This part carries a preloaded spring that limits the grip of a cord-driven prosthetic hand, and it slides and turns on the forearm's axis. Heights count from its lower, open end. A 5 × 26 mm cross pin at 8 mm holds the hand's cord; on the pin rests the 4 mm thick, 22.7 mm wide head of a plunger, and on that a spring 22.3 mm across, 86 mm long as fitted. The spring pushes upward with 150 to 280 N. The plunger's 14 mm stem must stop against the top after 33 mm. A tapered cord nozzle, up to 10 mm thick, dips in from above; the main cord comes through it and pulls the plunger up. Outside, the guide's bore is 27 mm up to 33 mm and 25.2 mm beyond; the part must stop there after rising 20 mm. Damp air, 100 a year.

The spring tries to push the top off while the pin holds the bottom, so the wall is in tension. A thin aluminium tube does that at little weight, turned outside, and drilled and then bored to a flat end from the open end. A drill's point alone would cut away the roof round its hole.

Pin, plunger head and spring add up to an inside depth of 100.5 mm. With a 1.5 mm roof the barrel is 102 mm long. The bore is 23 mm and the body 24.6 mm, which leaves a 0.8 mm wall: 280 N / 60 mm² = 5 MPa.

The lowest 13 mm is thicker, 26.4 mm across. That band stops under the guide's lip after 20 mm, and it gives the pin 1.7 mm of wall each side: 280 / (2 × 5 × 1.7) = 16 MPa. The guide's bore keeps the pin in.

The roof's 12 mm hole lets the nozzle in but stops the 14 mm stem.

The part in build123d (millimetres):

```python
"""Spring barrel. It is loaded on the bench: a pull on the main cord draws the plunger past the cross hole, and the pin slips in through the eye of the hand's cord."""

from build123d import *

OUTER = -1
RUN = 0.1  # play of a running or bonded fit
LEAD_IN = 0.3
COLLAR_FLOOR = 17  # the barrel's open end; like BARREL_PIN_Z, PLUNGER_Z and ROOF_Z it counts from the hand's top face
BARREL_D, BARREL_BORE, BARREL_ROOF, BARREL_MOUTH, BARREL_BAND_D, BARREL_BAND_L = 24.6, 23, 1.5, 12, 26.4, 13
BARREL_PIN_D = 5
BARREL_PIN_Z = 25
PLUNGER_HEAD_T = 4
OVERLOAD_SPRING = (2.7, 22.3, 16, 125, 86)  # with G = 70 GPa: 150 N as fitted, 3.9 N/mm, 280 N at the plunger's stop
PLUNGER_Z = BARREL_PIN_Z + BARREL_PIN_D / 2
ROOF_Z = PLUNGER_Z + PLUNGER_HEAD_T + OVERLOAD_SPRING[4]


def flank(side, level, x=0, z=0):
    """A plane that looks out to one side of the arm."""
    return Plane((x, side * level, z), x_dir=(1, 0, 0), z_dir=(0, side, 0))


def turned(profile):
    """A solid of revolution about z from corners (r, z)."""
    with BuildPart() as part:
        with BuildSketch(Plane.XZ):
            Polygon(*profile, align=None)
        revolve(axis=Axis.Z)
    return part.part


def headed(head_d, head_t, d, length):
    """Half section of a pin with a flat head on z = 0."""
    return [(0, 0), (head_d / 2 - LEAD_IN, 0), (head_d / 2, LEAD_IN), (head_d / 2, head_t), (d / 2, head_t), (d / 2, length - LEAD_IN), (d / 2 - LEAD_IN, length), (0, length)]


BARREL_L = ROOF_Z + BARREL_ROOF - COLLAR_FLOOR
BARREL = headed(BARREL_BAND_D, BARREL_BAND_L, BARREL_D, BARREL_L)

with BuildPart() as barrel:
    add(turned(BARREL))
    with Locations(Plane.YX):
        CounterBoreHole(BARREL_MOUTH / 2, BARREL_BORE / 2, BARREL_L - BARREL_ROOF)
    with Locations(flank(OUTER, 0, 0, BARREL_PIN_Z - COLLAR_FLOOR)):
        Hole((BARREL_PIN_D + RUN) / 2)

result = barrel.part
```
